Distances run back from the wrist's tilting axis, along the forearm; mm.

- Job: holds a hollow shaft and its bevel pinion in a robot's wrist, as a unit that is built on the bench.
- Wrist body: a face at 235 with four M6 threads on an 89 circle; a 76 bore from there to 195; ahead of it a rough cast bore, narrowing to 77.
- Shaft: two ball bearings 40 × 62 × 12. The front one ends at 60, against the pinion's back; the rear one starts at 233.
- A lip seal, 62 outside and 8 wide, behind the rear bearing.
- Pinion: meshes about 39 from the axis. Peak tooth forces are 1.9 kN across and 0.4 kN rearward; a second shaft, which runs in bearings inside the first, adds 1.8 kN across, about 21 from the axis, and 0.4 kN rearward.
- Shaft float: 0.1.
- 200 a year.

The casting gives a true bore only near its rear face, while the pinion needs its bearing far forward. A long sleeve bridges that. It is turned from C45 tube and bored to hold both bearings in line.

A 76 mm spigot, 40 mm long, centres it, and an 8 mm flange takes the four screws. Ahead of the spigot it is 74 mm across and stands free of the rough bore.

That free length must be stiff. When both shafts' tooth forces peak the same way, the front bearing loads it with about 4.5 kN. The spigot has 0.04 mm of play and doesn't clamp it, so it bends from the flange, 169 mm away. With a 56 mm bore it bends 0.035 mm and sees 32 MPa. The mesh moves about 0.04 mm, which is small beside a module of 2.5 mm and comes only at the peak.

Both ends are bored to 62 H7, in which the outer rings slide, and the rear seat runs on to hold the seal. The front shoulder lies at 72.1 mm. It takes the rearward thrust and leaves the shaft its 0.1 mm of float.

The inner rings are the tight ones, because the shaft turns under tooth forces that stand still. Tight outer rings, in bores of 61.98 mm, would leave the inner ones to slide on, creep and wear the shaft. Its designer is asked for two seats of 40 k5, from 233 to 221 and from 72 to 60, and for 39.9 mm between them, so that the rear ring passes freely.

The sliding rings have 0.043 mm of play at most, which can move the mesh by another 0.03 mm. With the bending that makes 0.07 mm, still small beside the module.

Both bearings are pressed on by their inner rings. The rear one goes onto the shaft first; the shaft then enters from behind, and the seal follows. The front one is pressed on from ahead until it ends flush with the shaft's step at 60. Any further, and it would use up the float.

The part in build123d (millimetres):

```python
"""Input sleeve. Z runs forward along the forearm from the wrist's tilting axis, so the brief's distances are negative here."""

import math
from typing import NamedTuple
from build123d import *

WAYS = {"+X": (1, 0, 0), "-X": (-1, 0, 0), "+Y": (0, 1, 0), "-Y": (0, -1, 0), "+Z": (0, 0, 1), "-Z": (0, 0, -1)}
CLEARANCE = {3: 3.4, 4: 4.5, 5: 5.5, 6: 6.6, 8: 9, 10: 11, 12: 13.5, 16: 17.5, 20: 22}
COUNTERBORE = {6: 11, 8: 15, 10: 18, 12: 20, 16: 26, 20: 36}
BEARINGS = {"6903": (17, 30, 7), "6004": (20, 42, 12), "6908": (40, 62, 12), "6010": (50, 80, 16), "6912": (60, 85, 13)}
PATCH_CORNER = 10
LEAD_IN = 0.6
EDGE_BREAK = 0.5
SLIP = 0.04  # play of a pilot
END_FLOAT = 0.1  # of a shaft between two ball bearings


class Holes(NamedTuple):
    """Like holes that enter at spots, on a face that looks along way. A mouth that a hand meets has its edge broken."""

    way: str
    spots: list
    d: float
    depth: float
    thread: float = 0
    pitch: float = 0
    sink: tuple = ()
    reamed: bool = False
    broken: bool = False

    @property
    def drill(self):
        return round(self.d - self.pitch + 0.001, 1)


class Seat(NamedTuple):
    """A round machined recess or face: its floor lies at centre and looks along way. A fitting bore has its lead-in at mouth above the floor."""

    way: str
    centre: tuple
    d: float
    depth: float
    bore: float = 0
    mouth: float = 0


class Patch(NamedTuple):
    """A milled rectangle with a cutter's corners."""

    way: str
    centre: tuple
    size: tuple
    depth: float = 5
    angle: float = 0


class Round(NamedTuple):
    """A turned shape along Z: (diameter, from, to) for each step, outside and inside."""

    outer: list
    inner: list = []
    chamfer: float = LEAD_IN


class Gear(NamedTuple):
    """Involute spur teeth; the backlash is one gear's share."""

    module: float
    teeth: int
    z0: float
    z1: float
    backlash: float = 0.08

    @property
    def radius(self):
        return self.module * self.teeth / 2

    @property
    def tip(self):
        return self.module * (self.teeth + 2)


class Recess(NamedTuple):
    """A turned groove round Z, in a shaft or a bore that is mouth across."""

    d: float
    z0: float
    z1: float
    mouth: float
    corner: float = 0


class Bevels(NamedTuple):
    """A straight bevel pair at a right angle. Each pair of sizes is the pinion's and the wheel's; backs and fronts count from the apex."""

    module: float
    teeth: tuple
    width: float
    backs: tuple
    fronts: tuple


def facing(way, at=(0, 0, 0)):
    return Plane(origin=at, x_dir=(0, 1, 0) if WAYS[way][0] else (1, 0, 0), z_dir=WAYS[way])


def polar(radius, degrees):
    return radius * math.cos(math.radians(degrees)), radius * math.sin(math.radians(degrees))


def ring(way, centre, count, circle, start=None):
    start = 180 / count if start is None else start
    return [tuple(facing(way, centre).from_local_coords(polar(circle / 2, start + 360 * k / count))) for k in range(count)]


def clear(way, spots, size, depth, sunk=0):
    return Holes(way, spots, CLEARANCE[size], depth + 1, sink=(COUNTERBORE[size], sunk) if sunk else ())


BUFFER_ANGLE = 30
LEVER_SWING = 25
WAYS |= {f"{name} block": (*polar(1, side * (LEVER_SWING - 90)), 0) for name, side in (("right", -1), ("left", 1))}
WAYS |= {f"{name} saddle": (side * along, 0, up) for name, side in (("rear", -1), ("front", 1)) for along, up in [polar(1, BUFFER_ANGLE)]}
SLEEVE_X, SLEEVE_D, SLEEVE_FRONT = -235, 76, -62
SLEEVE_RING = (4, 89)
J5_BEVELS = Bevels(2.5, (28, 35), 13, (60, 50), (39, 28))
SLEEVE_SHOULDER = -J5_BEVELS.backs[0] - BEARINGS["6908"][2] - END_FLOAT
SLEEVE_REAR, SLEEVE_BEARING = SLEEVE_X - 8, SLEEVE_X + 2
# The end bores are H7, and the outer rings slide in them. The inner rings are tight on the shaft, and the bearings have C3 clearance
SLEEVE = Round([(100, SLEEVE_REAR, SLEEVE_X), (SLEEVE_D - SLIP, SLEEVE_X, SLEEVE_X + 40), (74, SLEEVE_X + 40, SLEEVE_FRONT)], [(62, SLEEVE_REAR, SLEEVE_BEARING + 12), (56, SLEEVE_BEARING + 12, SLEEVE_SHOULDER), (62, SLEEVE_SHOULDER, SLEEVE_FRONT)])
SLEEVE_HOLES = clear("-Z", ring("-Z", (0, 0, SLEEVE_REAR), *SLEEVE_RING), 6, 8)
WEDGE_ANGLE = 50
WAYS |= {f"{name} wedge": (-across, 0, side * along) for name, side in (("upper", 1), ("lower", -1)) for along, across in [polar(1, WEDGE_ANGLE)]}
CUT = Mode.SUBTRACT


def disc(plane, d, z0, z1, bore=0, mode=Mode.ADD):
    with BuildSketch(plane.offset(z0)) as outline:
        Circle(d / 2)
        if bore:
            Circle(bore / 2, mode=CUT)
    extrude(outline.sketch, amount=z1 - z0, mode=mode)


def slab(plane, size, z0, z1, corner=0, at=(0, 0), angle=0, mode=Mode.ADD, taper=0):
    with BuildSketch(plane.offset(z0)) as outline:
        with Locations(at):
            RectangleRounded(*size, corner, rotation=angle) if corner else Rectangle(*size, rotation=angle)
    extrude(outline.sketch, amount=z1 - z0, taper=taper, mode=mode)


def outline_of(plane, points, corner=0):
    turn = sum(a[0] * b[1] - b[0] * a[1] for a, b in zip(points, [*points[1:], points[0]]))
    with BuildSketch(plane) as outline:
        Polygon(*(points if turn > 0 else points[::-1]), align=None)
        if corner:
            fillet(outline.vertices(), corner)
    return outline.sketch


def spun(plane, points, corner=0, mode=Mode.ADD):
    """Revolves (radius, height) points about the plane's normal."""
    half = Plane(plane.origin, x_dir=plane.x_dir, z_dir=-plane.y_dir)
    revolve(outline_of(half, points, corner), Axis(plane.origin, plane.z_dir), mode=mode)


def stepped(steps):
    return [(d / 2, z) for d, z0, z1 in steps for z in (z0, z1)]


def half_section(shape):
    """The corners of a turned shape, up its outside and down its bore, with every outer edge chamfered."""
    points = stepped(shape.outer) + stepped(shape.inner or [(0, shape.outer[0][1], shape.outer[-1][2])])[::-1]
    out = []
    for a, b, c in zip([points[-1], *points], points, [*points[1:], points[0]]):
        back, on = Vector(a) - Vector(b), Vector(c) - Vector(b)
        size = min(shape.chamfer, 0.45 * back.length, 0.45 * on.length)
        if b[0] and size >= 0.3 and on.cross(back).Z > 0:
            out += [tuple(Vector(b) + side.normalized() * size)[:2] for side in (back, on)]
        else:
            out.append(b)
    return out


def drill(*sets):
    for h in sets:
        core, tip = h.drill / 2, -h.depth - 0.3 * h.drill
        points = [(0, 1), (0, tip), (core, -h.depth)]
        if h.thread:
            points += [(core, -h.thread), (h.d / 2, -h.thread)]
        if h.sink:
            points += [(h.d / 2, -h.sink[1]), (h.sink[0] / 2, -h.sink[1])]
        if h.broken:
            points += [(points[-1][0], -EDGE_BREAK), (points[-1][0] + 2 * EDGE_BREAK, EDGE_BREAK)]
        with BuildPart(mode=Mode.PRIVATE) as tool:
            spun(Plane.XY, [*points, (points[-1][0], 1)])
        add([tool.part.moved(Location(facing(h.way, spot))) for spot in h.spots], mode=CUT)


def mill(*cuts):
    for cut in cuts:
        if isinstance(cut, Seat):
            disc(facing(cut.way, cut.centre), cut.d, 0, cut.depth, cut.bore, CUT)
            if cut.mouth:
                edge = cut.d / 2 + LEAD_IN
                spun(facing(cut.way, cut.centre).offset(cut.mouth), [(edge - 2, -2), (edge + 0.3, 0.3), (edge - 2, 0.3)], mode=CUT)
        elif isinstance(cut, Patch):
            slab(facing(cut.way, cut.centre), cut.size, 0, cut.depth, PATCH_CORNER, angle=cut.angle, mode=CUT)
        else:
            plane = facing(cut.way, cut.a)
            with BuildSketch(plane) as slot:
                run = plane.to_local_coords(Vector(cut.b))
                SlotCenterPoint((run.X / 2, run.Y / 2), (run.X, run.Y), cut.width)
            extrude(slot.sketch, amount=cut.depth, mode=CUT)


def tooth_gap(gear):
    """For involute teeth of 20 degrees: the base, root and top radius of a gap, and its half angle at any radius."""
    base = gear.radius * math.cos(math.radians(20))
    roll = lambda r: math.degrees(math.tan(a := math.acos(min(1, base / r))) - a)
    half = lambda r: 90 / gear.teeth + math.degrees(gear.backlash / 2 / gear.radius) - roll(gear.radius) + roll(r)
    return base, gear.radius - 1.25 * gear.module, gear.tip / 2 + 0.3, half


def hob(gear):
    """Cuts the gaps; a tooth stands on +X."""
    base, root, top, half = tooth_gap(gear)
    start = max(base, root)
    radii = [start + (top - start) * (k / 5) ** 1.5 for k in range(6)]
    with BuildSketch() as gap:
        with BuildLine():
            for side in (-1, 1):
                Spline(*[polar(r, side * half(r)) for r in radii])
                if root < start:
                    Line(polar(root, side * half(root)), polar(start, side * half(start)))
            Line(polar(root, -half(root)), polar(root, half(root)))
            Line(polar(top, -half(top)), polar(top, half(top)))
        make_face()
    cutter = Solid.extrude(gap.face().moved(Pos(0, 0, gear.z0)), (0, 0, gear.z1 - gear.z0))
    add([cutter.moved(Rot(0, 0, 360 * (k + 0.5) / gear.teeth)) for k in range(gear.teeth)], mode=CUT)


def recess(cut):
    edge = cut.mouth / 2 + math.copysign(cut.corner + 0.5, cut.mouth - cut.d)
    spun(Plane.XY, [(cut.d / 2, cut.z0), (edge, cut.z0), (edge, cut.z1), (cut.d / 2, cut.z1)], cut.corner, CUT)


def turned_piece(shape, *cuts):
    with BuildPart() as piece:
        spun(Plane.XY, half_section(shape))
        for cut in cuts:
            {Holes: drill, Recess: recess, Gear: hob}.get(type(cut), mill)(cut)
    return piece.part


result = turned_piece(SLEEVE, SLEEVE_HOLES)
```
